- One pinion type for two servo motors in a robot's arm; 1,000 a year.
- Distances are from the motor's flange.
- Motor shaft: 16 mm, from a 20 mm shoulder at 6 to its end at 20, with an M6 thread in the end. Its 5 mm key stands 2 mm proud from 7 to 19.
- First place: drives a 76-tooth wheel 104 mm away, which lies at 19 to 35.
- Second place: drives a 41-tooth idler 69 mm away, at 14 to 31. A lid lies at 33.
- Both gears have module 2 and 20° teeth.
- 5.5 Nm steady and 13.2 Nm peak, at up to 4,500 rpm, in gear oil.
- Must come off the shaft for service.

Both centre distances give 28 teeth, so one pinion serves both motors. It runs from 6 to 31 mm. That covers the whole idler, stays 2 mm clear of the lid and still meets the wheel over 12 mm. The peak tooth force is 13.2 / 0.028 = 471 N, light for a module 2 tooth even on those 12 mm.

The teeth run at up to 13 m/s, so the 16MnCr5 blank is hobbed, case-hardened and ground on the flanks. Each tooth is thinned by 0.05 mm for backlash.

The 16 mm bore ends at 21, 1 mm past the shaft's end. A washer there, under an M6 screw, therefore clamps the pinion against the shaft's shoulder and not against the shaft's end. A 24 mm counterbore hides washer and screw head. The keyway is broached right through.

The part in CadQuery (millimetres):

```python
"""Wrist pinion."""

import math
import cadquery as cq

LEAD_IN = 0.5


def polar(r, degrees):
    return r * math.cos(math.radians(degrees)), r * math.sin(math.radians(degrees))


MODULE, TEETH = 2, 28
SHAFT, KEY = 16, 5
KEY_HIGH = 2  # DIN 6885, above the shaft
BACKLASH = 0.05  # taken off each gear's teeth


def tooth_ring(module, teeth, start, end):
    """The body of a 20 degree involute gear, with a tooth on +x."""
    pitch, pressure = module * teeth / 2, math.radians(20)
    base, tip, root = pitch * math.cos(pressure), pitch + module, pitch - 1.25 * module

    def half_tooth(r):
        roll = math.acos(min(1, base / r))
        return math.degrees((math.pi * module / 2 - BACKLASH) / (2 * pitch) + math.tan(pressure) - pressure - math.tan(roll) + roll)

    radii = [root + (tip - root) * k / 6 for k in range(7)]
    outline = cq.Workplane("XY", origin=(0, 0, start)).moveTo(*polar(root, -half_tooth(root)))
    for k in range(teeth):
        turn = k * 360 / teeth
        rising, falling = ([polar(r, turn + side * half_tooth(r)) for r in radii] for side in (-1, 1))
        outline = (
            outline.spline(rising[1:], includeCurrent=True)
            .threePointArc(polar(tip, turn), falling[-1])
            .spline(falling[-2::-1], includeCurrent=True)
            .threePointArc(polar(root, turn + 180 / teeth), polar(root, turn + 360 / teeth - half_tooth(root)))
        )
    return outline.close().extrude(end - start)


def keyway(start, end, room=0.3):
    """DIN 6885 keyway in a hub, or with no room the key itself."""
    return cq.Workplane("XY", origin=(0, 0, start)).box(
        SHAFT / 2 + KEY_HIGH + room, KEY + room / 10, end - start, centered=(False, True, False)
    )


PINION_FOOT, PINION_SEAT, PINION_TOP = 6, 21, 31  # from the motor's flange
PINION_BORE = [(12, PINION_TOP), (12, PINION_SEAT), (8, PINION_SEAT), (8, PINION_FOOT + LEAD_IN), (8 + LEAD_IN, PINION_FOOT)]

bore = (
    cq.Workplane("XZ")
    .polyline([(0, PINION_FOOT), (0, PINION_TOP), *PINION_BORE])
    .close()
    .revolve(360, (0, 0, 0), (0, 1, 0))
)

result = (
    tooth_ring(MODULE, TEETH, PINION_FOOT, PINION_TOP)
    .cut(bore)
    .cut(keyway(PINION_FOOT, PINION_TOP))
)
```
